We need the body of a hand-held angle finder, 20,000 a year. Datum: pivot axis and top face of the steel arm below, which is 35 mm wide; its edges must stay usable.

- **Arm:** locating hole 2.8 mm at (-17.5, 10.2); 1.6 x 6 screws rise at (-17.5, -10.2) and (-54.1, ±3).
- **Lock:** a steel plate, 32.6 x 1.5 mm, lies at z = 10.3 under a knob of 17.05 mm radius and takes 480 N. A 6 mm shaft passes through.
- **Board:** top at z = 6.6, with 1.6 x 4 screws at (-49.8 and -24.5, ±9.3) and three at radius 13.8, at 0, 120 and 240°.
- **Display:** glass 27 x 15 x 1.8 mm, centred at x = -37.5; window 29.2 x 14.6 x 0.5 mm, centred at x = -36.8.
- **Keys:** two, 5.6 x 2.2 mm, near (-20.2, ±3.9).
- **Cell tray** at x = -40.9: 22.6 x 4.4 mm face toward +y; hooked 5 x 1.9 mm tab toward -y.

The lock's 480 N shapes the round end. Its 1.5 mm wall stands directly under the plate's rim and runs on inside the body, stopping where the board passes. A 0.3 mm recess keeps the plate off the deck's middle, so the load enters above the wall at about 6 MPa on average. ABS carries that.

The body is 26 mm wide at the display, which leaves 4.5 mm of arm free on each side. It is 11.5 mm high there and steps down to 10.3 mm for the plate.

Injection moulding puts bosses, ribs and the locating peg in one piece. The outside has 1° of draft. Both tray openings are notches in the lower edge, so the mould needs no slides. The tab's notch is offset by 1.2 mm, and its edge catches the hook by 0.8 mm.

The peg is 2.6 mm across and hollow. Ribs under the roof place the glass and press on the keypad's edges.

CAD program (CadQuery, mm):

```python
"""Housing."""

from math import cos, hypot, radians, sin, tan
import cadquery as cq

DRAFT, CORE_DRAFT = 1, 0.6
THREAD_D = 6
TAIL_X, TAIL_BOW, BODY_W, CORNER_R, EDGE_R = -56, 1.3, 26, 3.5, 2.2
ROUND_R, STEP_R = 17, 17.5
BODY_H, DECK_H, SEAT_R, SEAT_H, WALL = 11.5, 10.3, 15.3, 0.3, 1.5
ROOF_Z, CEILING_Z = BODY_H - WALL, DECK_H - WALL
STUB_ANGLES = (133, 145)  # inside the body the round wall runs on up to the board's waist
STUB = [((ROUND_R - WALL / 2) * cos(radians(a)), (ROUND_R - WALL / 2) * sin(radians(a))) for a in STUB_ANGLES]
SHAFT_HOLE_D, WINDOW_T, RIB_T = THREAD_D + 0.3, 0.5, 1
PANEL_X, PANEL_L, PANEL_W, PANEL_R = -36.8, 29.2, 14.6, 2
VIEW_X, VIEW_L, VIEW_W = -37.5, 24.6, 11.4
PILOT_D = 1.3
BOSS_D = 3.3
BOARD_SCREW_L = 4
TAIL_SCREW_X, TAIL_SCREW_Y, PEG = -54.1, 3, (-17.5, 10.2)
CASE_SCREWS = [(TAIL_SCREW_X, TAIL_SCREW_Y), (TAIL_SCREW_X, -TAIL_SCREW_Y), (PEG[0], -PEG[1])]
PEG_D = 2.6
PEG_H = 1
DISPLAY_SCREWS = [(x, y) for x in (-49.8, -24.5) for y in (-9.3, 9.3)]
STATOR_SCREW_R, STATOR_ANGLES = 13.8, (0, 120, 240)  # three screws hold the board round the rotor
STATOR_SCREWS = [(STATOR_SCREW_R * cos(radians(a)), STATOR_SCREW_R * sin(radians(a))) for a in STATOR_ANGLES]
BOARD_SCREWS = DISPLAY_SCREWS + STATOR_SCREWS
BOARD_Z = 5.8
BOARD_T = 0.8
BOARD_X = -52
BOARD_TOP = BOARD_Z + BOARD_T
LCD_L = 27
LCD_W = 15
LEDGE_W = 1.6
STRIP_Y = (LCD_W - LEDGE_W) / 2
BUTTON_ARC, BUTTON_R = [(-19.8, 0.5), (-21.4, 4), (-18.6, 7.4)], 0.7
MAT_X = -20
MAT_L = 7.4
MAT_T = 1
BUTTON_PLAY = 0.2
MAT_SQUEEZE, LCD_PLAY = 0.1, 0.15
CELL_X = -40.9
TRAY_W = 22.6
TAB_W = 5
FACE_H = 4.4
TAB_H = 1.9
TRAY_PLAY = 0.2
BARB = 1
HOOK = 0.8
FLARE_L = 1.1
FLARE_ANGLE = 30
GUIDE_X, GUIDE_Y = (TRAY_W + RIB_T) / 2 + TRAY_PLAY, 8.8  # ribs at the tray's sides


def body_outline(inset=0):
    outline = (
        cq.Workplane()
        .moveTo(TAIL_X + TAIL_BOW, BODY_W / 2)
        .threePointArc((TAIL_X, 0), (TAIL_X + TAIL_BOW, -BODY_W / 2))
        .lineTo(0, -BODY_W / 2)
        .lineTo(0, BODY_W / 2)
        .close()
    )
    wire = outline.val().fillet2D(CORNER_R, outline.vertices("<X").vals())
    if inset:
        wire = wire.offset2D(-inset)[0]
    return cq.Workplane(obj=wire).toPending()


def button_outline(grow=0):
    outline = cq.Workplane().moveTo(*BUTTON_ARC[2]).threePointArc(BUTTON_ARC[1], BUTTON_ARC[0]).close()
    wire = outline.val().fillet2D(BUTTON_R, outline.vertices().vals())
    if grow:
        wire = wire.offset2D(grow)[0]
    return cq.Workplane(obj=wire).toPending()


def slot(center, point, width, z=0):
    """A slot's outline from its center and the center of one end arc."""
    dx, dy = point[0] - center[0], point[1] - center[1]
    half, r = hypot(dx, dy), width / 2
    plane = cq.Plane(origin=(center[0], center[1], z), xDir=(dx, dy, 0), normal=(0, 0, 1))
    return (
        cq.Workplane(plane)
        .moveTo(-half, -r)
        .lineTo(half, -r)
        .threePointArc((half + r, 0), (half, r))
        .lineTo(-half, r)
        .threePointArc((-half - r, 0), (-half, -r))
        .close()
    )


def housing_form():
    """The housing's outside: the display body, stepped down round the knob, and the round end."""
    deck = cq.Workplane(origin=(0, 0, DECK_H))
    form = body_outline().extrude(BODY_H, taper=DRAFT).edges(">Z").fillet(EDGE_R)
    form = form.cut(deck.circle(STEP_R).extrude(BODY_H, taper=-DRAFT))
    form = form.union(cq.Workplane().circle(ROUND_R).extrude(DECK_H, taper=DRAFT))
    # the friction plate bears only right above the wall, which is open toward the display
    opening = cq.Workplane(origin=(-STEP_R / 2, 0, DECK_H)).rect(STEP_R, 2 * STUB[1][1]).extrude(-SEAT_H)
    seat = (
        cq.Workplane(origin=(0, 0, DECK_H))
        .circle(STEP_R)
        .extrude(-SEAT_H)
        .intersect(opening)
        .union(cq.Workplane(origin=(0, 0, DECK_H)).circle(SEAT_R).extrude(-SEAT_H))
    )
    return form.cut(seat)


def housing_hollow():
    """The room inside, less its bosses and ribs"""
    hollow = body_outline(WALL).extrude(ROOF_Z, taper=DRAFT).edges(">Z").fillet(EDGE_R - WALL)
    hollow = hollow.cut(
        cq.Workplane(obj=cq.Solid.makeCone(STEP_R, STEP_R + WALL - 0.2, WALL - 0.2, cq.Vector(0, 0, CEILING_Z)))
    )
    hollow = hollow.union(cq.Workplane().circle(ROUND_R - WALL).extrude(CEILING_Z, taper=DRAFT))
    for screws, z in (([*CASE_SCREWS, PEG], 0), (DISPLAY_SCREWS, BOARD_TOP)):  # bosses, each run into its wall
        for x, y in screws:
            center = (x, y * 1.2) if x > BOARD_X else (x - 1, y)
            hollow = hollow.cut(slot(center, (x, y), BOSS_D, z).extrude(BODY_H - z, taper=-DRAFT))
    for x, y in STATOR_SCREWS:  # a slot from each screw round the stator outward
        boss = slot((1.2 * x, 1.2 * y), (x, y), BOSS_D, BOARD_TOP).extrude(DECK_H - BOARD_TOP, taper=-DRAFT)
        hollow = hollow.cut(boss)
    stub = slot(*STUB, WALL).extrude(DECK_H, taper=-CORE_DRAFT)
    hollow = hollow.cut(stub).cut(stub.mirror("XZ"))
    # the tray's guides: beside the tail's bosses a rib, and one that reaches round the barb from the far wall
    barb_x = CELL_X + GUIDE_X
    for center, point in (
        ((TAIL_X, GUIDE_Y), (CELL_X - GUIDE_X, GUIDE_Y)),
        ((barb_x + BARB / 2, GUIDE_Y), (barb_x, GUIDE_Y)),
        ((barb_x + BARB, BODY_W / 2), (barb_x + BARB, GUIDE_Y)),
    ):
        hollow = hollow.cut(slot(center, point, RIB_T).extrude(BODY_H, taper=-CORE_DRAFT))
    ribs = (  # ribs that place glass and strip, and hold the keypad down
        cq.Workplane(origin=(0, 0, BOARD_TOP + MAT_T - MAT_SQUEEZE))
        .pushPoints(
            [(VIEW_X - LCD_L / 2 - LCD_PLAY + TAIL_X / 2, y) for y in (STRIP_Y, TAIL_SCREW_Y, -TAIL_SCREW_Y)]
        )
        .rect(-TAIL_X, RIB_T + 0.3)
        .pushPoints([(VIEW_X + LCD_L / 2 + LCD_PLAY + RIB_T / 2, 0), (MAT_X + MAT_L / 2 - RIB_T / 2, 0)])
        .rect(RIB_T, LCD_W + 3)
        .extrude(BODY_H)
    )
    return hollow.cut(ribs)


housing = housing_form().cut(housing_hollow())
housing = housing.cut(cq.Workplane().circle(SHAFT_HOLE_D / 2).extrude(BODY_H))
panel = (
    cq.Workplane(origin=(PANEL_X, 0, BODY_H - WINDOW_T))
    .box(PANEL_L + 0.2, PANEL_W + 0.2, WINDOW_T, centered=(True, True, False))
    .edges("|Z")
    .fillet(PANEL_R + 0.1)
)
view = (
    cq.Workplane(origin=(VIEW_X, 0, ROOF_Z))
    .box(VIEW_L, VIEW_W, WALL, centered=(True, True, False))
    .edges("|Z")
    .fillet(0.3)
)
button = button_outline(BUTTON_PLAY).extrude(WALL).translate((0, 0, ROOF_Z))
housing = housing.cut(panel).cut(view).cut(button).cut(button.mirror("XZ"))

# notch for the tray's face
housing = housing.cut(
    cq.Workplane(origin=(CELL_X, BODY_W / 2, 0))
    .rect(TRAY_W + 2 * TRAY_PLAY, 3 * WALL)
    .extrude(FACE_H + TRAY_PLAY, taper=DRAFT)
)

# notch for the tab, flared inside; the hook catches on its edge
tab = (TAB_W + HOOK) / 2
flare = tab + WALL * tan(radians(FLARE_ANGLE))
housing = housing.cut(
    cq.Workplane(origin=(CELL_X + 1.5 * HOOK, -BODY_W / 2, 0))
    .polyline(
        [
            (-tab, -WALL),
            (tab, -WALL),
            (tab, WALL - FLARE_L),
            (flare, 2 * WALL - FLARE_L),
            (-flare, 2 * WALL - FLARE_L),
            (-tab, WALL - FLARE_L),
        ]
    )
    .close()
    .extrude(TAB_H + TRAY_PLAY)
)

housing = housing.union(cq.Workplane(origin=(*PEG, 0)).circle(PEG_D / 2).extrude(-PEG_H, taper=DRAFT))
for screws, z, depth in (
    (CASE_SCREWS, 0, ROOF_Z),
    ([PEG], -PEG_H, ROOF_Z + PEG_H),
    (BOARD_SCREWS, BOARD_TOP, BOARD_SCREW_L - BOARD_T + 0.6),
):  # cored holes
    housing = housing.cut(
        cq.Workplane(origin=(0, 0, z)).pushPoints(screws).circle(PILOT_D / 2).extrude(depth, taper=CORE_DRAFT)
    )

result = housing
```
